We need the large gear of a stepped planet, three to a drive and 2,400 a year. Its underside is the datum for heights, in mm.

It meshes with a sun of 17 teeth, module 0.6, 20°, shifted +0.2, which stands 17.1 away and reaches from −1.2 to 3.8. It turns at 3,930 rpm and passes 0.18 N m to a ten-tooth pinion on its own axis. That pinion's teeth are turned down to 6.6 across below a shoulder at 4.

Under the wheel, a fixed tower 15.6 across rises to 1, a bearing flange 15 across to 2, and a shim 10 across to 2.5, on which the wheel sits. The ring gear begins at 4.65. A turning shell leaves a radius of 13.1. The fitter must be able to set three planets parallel by eye.

The centre distance asks for 57 teeth in the pair, so the wheel has 40, shifted −0.2 against the sun. Its tips are 25 mm across, 0.6 mm inside the shell.

The rim is 4 mm wide, for the full width of the mesh. A recess 17 mm across and 2.5 mm deep clears the tower by 0.7 mm and lands on the shim. That leaves a 1.5 mm web, which is enough: 0.18 N m at a 3 mm radius is 60 N, under 10 MPa when all ten grooves share it.

The bore is broached to fit the pinion's teeth with 0.08 mm of play, for compound. Hobbing on a splined arbor then gives every wheel the same phase. Two engraved lines on the top, in line with the teeth, show that phase to the fitter. The steel is 16MnCr5, case-hardened, with both faces ground.

CAD program (build123d, mm):

```python
"""Planet wheel."""

import math
from build123d import *

MODULE = 0.6
PRESSURE_ANGLE = 20
WHEEL_TEETH = 40
PINION_TEETH = 10
SUN_SHIFT, PINION_SHIFT = 0.2, 0.3
WHEEL_SHIFT = -SUN_SHIFT
THINNING = 0.04  # off each tooth, half the backlash of a mesh
TOOTH_CHAMFER = 0.25  # the tooth ends fall by this from root to tip
LEAD_IN = 0.3
WHEEL_W = 4
WHEEL_RECESS_D, WHEEL_RECESS_H = 17, 2.5  # underneath, round the upper bearing
MARK_FROM, MARK_TO, MARK_W = 5.5, 9.5, 0.4  # timing lines
SPLINE_D, SPLINE_ROOT_D, SPLINE_PLAY = 6.6, 5.3, 0.08  # the wheel drives the pinion by the pinion's own teeth, turned down
DOWN = (Align.CENTER, Align.CENTER, Align.MAX)


def polar(radius, angle):
    return radius * math.cos(math.radians(angle)), radius * math.sin(math.radians(angle))


def tip_r(teeth, shift):
    return MODULE * (teeth / 2 + 1 + shift)


def root_r(teeth, shift):
    return MODULE * (teeth / 2 - 1.25 + shift)


def flank(teeth, shift, inner, outer, thinning):
    """Points (radius, half the tooth's angle) up an involute flank; below the base circle it runs radially."""
    alpha = math.radians(PRESSURE_ANGLE)
    base = MODULE * teeth / 2 * math.cos(alpha)
    at_base = (math.pi / 2 + 2 * shift * math.tan(alpha) - thinning / MODULE) / teeth + math.tan(alpha) - alpha
    first, last = (math.sqrt(max((radius / base) ** 2 - 1, 0)) for radius in (inner, outer))
    rolls = [first + (last - first) * k / 5 for k in range(6)]
    points = [(base * math.hypot(1, roll), math.degrees(at_base - roll + math.atan(roll))) for roll in rolls]
    return [(inner, points[0][1]), *points] if inner < base else points


def gear_sketch(teeth, side, phase=0):
    """A toothed outline with that flank, and with a tooth at the phase angle."""
    (inner, foot), (outer, _) = side[0], side[-1]
    radial = side[1][1] == foot
    with BuildSketch() as outline:
        with BuildLine():
            for k in range(teeth):
                middle, pitch = phase + k * 360 / teeth, 360 / teeth
                rise, fall = ([polar(radius, middle + way * half) for radius, half in side] for way in (-1, 1))
                for points in (rise, fall):
                    if radial:
                        Line(*points[:2])
                    Spline(*points[1:] if radial else points)
                ThreePointArc(rise[-1], polar(outer, middle), fall[-1])
                ThreePointArc(fall[0], polar(inner, middle + pitch / 2), polar(inner, middle + pitch - foot))
        make_face()
    return outline.sketch


def spur_sketch(teeth, shift):
    """Teeth that stand a little beyond the blank, which gives them their tips."""
    return gear_sketch(teeth, flank(teeth, shift, root_r(teeth, shift), tip_r(teeth, shift) + 0.05, THINNING))


def section_sketch(points):
    """Half a section through the axis, from points (radius, z)."""
    with BuildSketch(Plane.XZ) as section:
        with BuildLine():
            Polyline(*points, close=True)
        make_face()
    return section.sketch


SPLINE_FLANK = flank(PINION_TEETH, PINION_SHIFT, SPLINE_ROOT_D / 2, (SPLINE_D + SPLINE_PLAY) / 2, THINNING - SPLINE_PLAY)


def rim_profile(teeth, shift, width):
    """The rim of a spur gear's turned blank, with chamfered tooth ends."""
    heel, tip = root_r(teeth, shift) - 0.05, tip_r(teeth, shift)
    return [(heel, 0), (tip, TOOTH_CHAMFER), (tip, width - TOOTH_CHAMFER), (heel, width)]


bore = SPLINE_ROOT_D / 2 - 0.05
blank = section_sketch([
    (bore, WHEEL_RECESS_H + LEAD_IN), (bore + LEAD_IN, WHEEL_RECESS_H), (WHEEL_RECESS_D / 2, WHEEL_RECESS_H), (WHEEL_RECESS_D / 2, 0),
    *rim_profile(WHEEL_TEETH, WHEEL_SHIFT, WHEEL_W), (bore, WHEEL_W)])
teeth, spline = spur_sketch(WHEEL_TEETH, WHEEL_SHIFT), gear_sketch(PINION_TEETH, SPLINE_FLANK)
with BuildPart() as wheel:
    revolve(blank, Axis.Z)
    extrude(teeth, WHEEL_W, dir=(0, 0, 1), mode=Mode.INTERSECT)
    extrude(spline, WHEEL_W, dir=(0, 0, 1), mode=Mode.SUBTRACT)
    with Locations((0, 0, WHEEL_W)):  # two timing lines, in line with teeth of wheel and pinion
        with PolarLocations((MARK_FROM + MARK_TO) / 2, 2):
            Box(MARK_TO - MARK_FROM, MARK_W / math.sqrt(2), MARK_W / math.sqrt(2), rotation=(45, 0, 0), mode=Mode.SUBTRACT)
        for radius in (MARK_FROM, MARK_TO):
            with PolarLocations(radius, 2):
                Cone(0, MARK_W / 2 + 0.01, MARK_W / 2 + 0.01, align=DOWN, mode=Mode.SUBTRACT)

result = wheel.part
```
